Cables run along the back of a robot thumb's links, where they would catch on whatever the hand grasps. A cover is needed for each of two links. Datum: the link's near joint, x along the link, y out of its back, z across, millimetres.

- Link: flanks at z ±13.75, back at y 9.8.
- Fixing: M1.6 threads in both flanks at (24.5, 7.6) and (24.5, 0); screw heads 4 wide.
- Cable: about 2.2 thick, centred at y 12.8, z 7.7. It rises out of the back near x 1.4 and loops over the joint.
- A rubber grommet, 7 wide and 2 thick, is bonded under the cover there and grips the cable.
- A cable tie, up to 2.5 wide, must hold a cable at x 23.5.
- Room: x −4 to 29, up to y 16; the flanks must stay free below y −4, and from x −4 to 8 below y 10.8, because the cheeks of the link before turn there, flush with them.
- 200 a year, for users who will take it off with a hex key.

A bent sheet channel does this without tooling. I use 0.8 mm 5052-H32, because the bends have an inside radius of only 0.8 mm, at which 6061-T6 tends to crack.

The channel is 27.5 mm wide inside, so it locates itself on the flanks. Its web lies at y 14, which leaves 4.2 mm over the link's back for the cable. It runs from x −2.5 to 26.9.

Most of each flange is a 4 mm lip, enough to stiffen the sheet and short enough to clear the turning cheeks. Only at the screws does it reach down as an ear, 4.8 mm wide, to y −2.4. The holes are 2 mm for M1.6, which lets the bends vary a little.

The web has a slot 4.4 mm wide, open at the joint end, so the guard goes on and off with the cable plugged in. At x 23.5 two slots of 3 x 1.4 mm leave a 2.4 mm bar between them for the tie. A tie fitted there must be cut before the guard comes off, and a new one put on afterwards. Both links take the same piece, whether or not the tie is used.

CAD program (FreeCAD, mm):

```python
"""Thumb guard."""

import math

import FreeCAD as App
import Part
from FreeCAD import Vector

HALF = 9.8
TOP = 13.75
SCREW_Y = 7.6
LEDGE_SCREW_X = 24.5
SOCKET_X = (1.4, 10.3)
GUARD_T, GUARD_BEND, GUARD_WEB, GUARD_EDGE, GUARD_END, GUARD_EAR = 0.8, 0.8, 14, 10.8, -2.5, 2.4
GUARD_HOLE = 2
TIE_SLOT = (3, 1.4)
TIE_BAR = 2.4
THUMB_TIE = 23.5
LEAD_Z = -7.7
GROMMET_SLOT = 4.4

XY = App.Rotation()
YZ = App.Rotation(Vector(1, 1, 1), 120)
XZ = App.Rotation(Vector(1, 0, 0), 90)


def outline(*corners):
    """A polygon; a corner's third number is its radius."""
    points = [Vector(c[0], c[1], 0) for c in corners]
    bends = []
    for i, (x, y, *radius) in enumerate(corners):
        p = points[i]
        if not radius:
            bends.append([p])
            continue
        u = (points[i - 1] - p).normalize()
        v = (points[(i + 1) % len(points)] - p).normalize()
        half = u.getAngle(v) / 2
        reach = radius[0] / math.tan(half)
        middle = p + (u + v).normalize() * (radius[0] / math.sin(half) - radius[0])
        bends.append([p + u * reach, middle, p + v * reach])
    edges = []
    for i, bend in enumerate(bends):
        edges.append(Part.LineSegment(bends[i - 1][-1], bend[0]).toShape())
        if len(bend) == 3:
            edges.append(Part.Arc(*bend).toShape())
    return Part.Face(Part.Wire(edges))


def panel(x0, x1, y0, y1, *radius):
    return outline((x0, y0, *radius), (x1, y0, *radius), (x1, y1, *radius), (x0, y1, *radius))


def both_sides(*corners):
    """An outline that is symmetric about the x axis."""
    return outline(*corners, *[(x, -y, *radius) for x, y, *radius in reversed(corners)])


def pad(face, z0, z1, plane=XY):
    """An extrusion between two heights."""
    solid = face.translated(Vector(0, 0, z0)).extrude(Vector(0, 0, z1 - z0))
    return solid.transformed(App.Placement(Vector(0, 0, 0), plane).toMatrix())


def short_guard_edge():
    near, far = LEDGE_SCREW_X - GUARD_EAR, LEDGE_SCREW_X + GUARD_EAR
    return [(GUARD_END, GUARD_EDGE, 1), (near, GUARD_EDGE, 10), (near, -GUARD_EAR, 2), (far, -GUARD_EAR, 2)]


def lead_slot(x0, x1, wide):
    return x0, x1, LEAD_Z - wide / 2, LEAD_Z + wide / 2, 1.5


def tie_slots(x):
    long, wide = TIE_SLOT
    return [(x - long / 2, x + long / 2, LEAD_Z + side * TIE_BAR / 2, LEAD_Z + side * (TIE_BAR / 2 + wide), 0.5) for side in (1, -1)]


SHORT_GUARD_SCREWS = [(LEDGE_SCREW_X, SCREW_Y), (LEDGE_SCREW_X, 0)]
SLOT_END = SOCKET_X[0] + GROMMET_SLOT / 2
THUMB_GUARD_SLOTS = [(x0, x1, -z0, -z1, r) for x0, x1, z0, z1, r in [lead_slot(GUARD_END - 3, SLOT_END, GROMMET_SLOT)] + tie_slots(THUMB_TIE)]
edge = short_guard_edge()
screws = SHORT_GUARD_SCREWS
slots = THUMB_GUARD_SLOTS

out, web, low = TOP + GUARD_T, GUARD_WEB + GUARD_T, -HALF
section = both_sides((GUARD_WEB, TOP, GUARD_BEND), (low, TOP), (low, out), (web, out, GUARD_BEND + GUARD_T))
start, end = edge[0][0], edge[-1][0]

channel = pad(section, start - 1, end + 1, YZ)
channel = channel.common(pad(outline(*edge, (end, web + 1), (start, web + 1)), -out - 1, out + 1))
cuts = [Part.makeCylinder(GUARD_HOLE / 2, 2 * out + 2, Vector(x, y, -out - 1)) for x, y in screws]
cuts += [pad(panel(*slot), -web - 1, 0, XZ) for slot in slots]  # for the loop and its tie
for tool in cuts:
    channel = channel.cut(tool)

result = channel.removeSplitter()
Part.show(result)
```
